An overhead-hung fixture rolls one aluminium leg on to a steel landing plate beside a car body. The leg's tail hangs before the plate's edge and must neither catch on it nor be worn by it. Design the piece that protects and leads the tail.
- Datum: the upper of two M6 threads in the side of the tail, the second 25 mm below it.
- The tail reaches 20 mm forward and 20 mm back of the threads, and ends 40 mm below the datum.
- Docked, the plate's top is 134 mm below the datum. The piece must reach at least 20 mm below that, and must meet steel before the tail does.
- At the plate's level it may reach no more than 5 mm forward of the threads.
- Load: a 300 N push at the plate's level, with rubbing at every docking.
- Four a year.

Steel rubs on steel at every docking, so I use 16MnCr5, laser-cut, drilled and case-hardened. The flat shape needs no other machining.

The blade is 44 mm wide, so its front edge stands 2 mm proud of the 40 mm tail and takes the contact. It ends 170 mm below the datum, 36 mm under the plate's top. From 80 mm down, the front edge slopes back by 30 mm to the tip. At the plate's level it is then only 4 mm forward of the threads, and a fixture that comes in low or close is led off the edge instead of hooking on it.

The push acts 109 mm below the lower screw: 33 N·m on a section 12 × 44 mm, about 8 MPa. The 12 mm thickness is therefore ample. Two 6.6 mm holes take the M6 screws, and the corners are rounded to 3 mm.

The model, in build123d:

```python
"""Sill guide. Its origin is the datum, the upper screw, on the face that lies on the tail; X points forward and Y down."""

from build123d import *

UP = (0, 0, 1)
CLEAR = {3: 3.4, 4: 4.5, 5: 5.5, 6: 6.6, 8: 9, 10: 11, 12: 13.5}
LEG_TAIL_SCREWS = [(-15, 170), (-15, 195)]
SILL_GUIDE = [(-22, -12), (22, -12), (22, 80), (-8, 170), (-22, 170)]
BASE = (Align.CENTER, Align.CENTER, Align.MIN)


def outline(points, radius=0, on=Plane.XY):
    """A closed outline; its corners are rounded, but for any on x = 0. This piece has none there."""
    with BuildSketch(on) as sketch:
        area = sum(a[0] * b[1] - a[1] * b[0] for a, b in zip(points, points[1:] + points[:1]))
        Polygon(*(points if area > 0 else points[::-1]), align=None)
        if radius:
            fillet([v for v in sketch.vertices() if abs(v.X) > 0.01], radius)
    return sketch.sketch


def plate(points, thickness, radius=0):
    extrude(outline(points, radius), thickness, dir=UP)


def rods(diameter, length, way, starts, mode=Mode.ADD):
    with Locations(*[Plane(start, z_dir=way) for start in starts]):
        Cylinder(diameter / 2, length, align=BASE, mode=mode)


def holes(diameter, depth, way, starts):
    rods(diameter, depth, way, starts, Mode.SUBTRACT)


def level(points, z):
    return [(x, y, z) for x, y in points]


def through(diameter, thickness, points):
    holes(diameter, thickness, UP, level(points, 0))


TAIL_HOLES = [(0, 0), (0, LEG_TAIL_SCREWS[1][1] - LEG_TAIL_SCREWS[0][1])]

with BuildPart() as part:
    plate(SILL_GUIDE, 12, 3)
    through(CLEAR[6], 12, TAIL_HOLES)

result = part.part
```
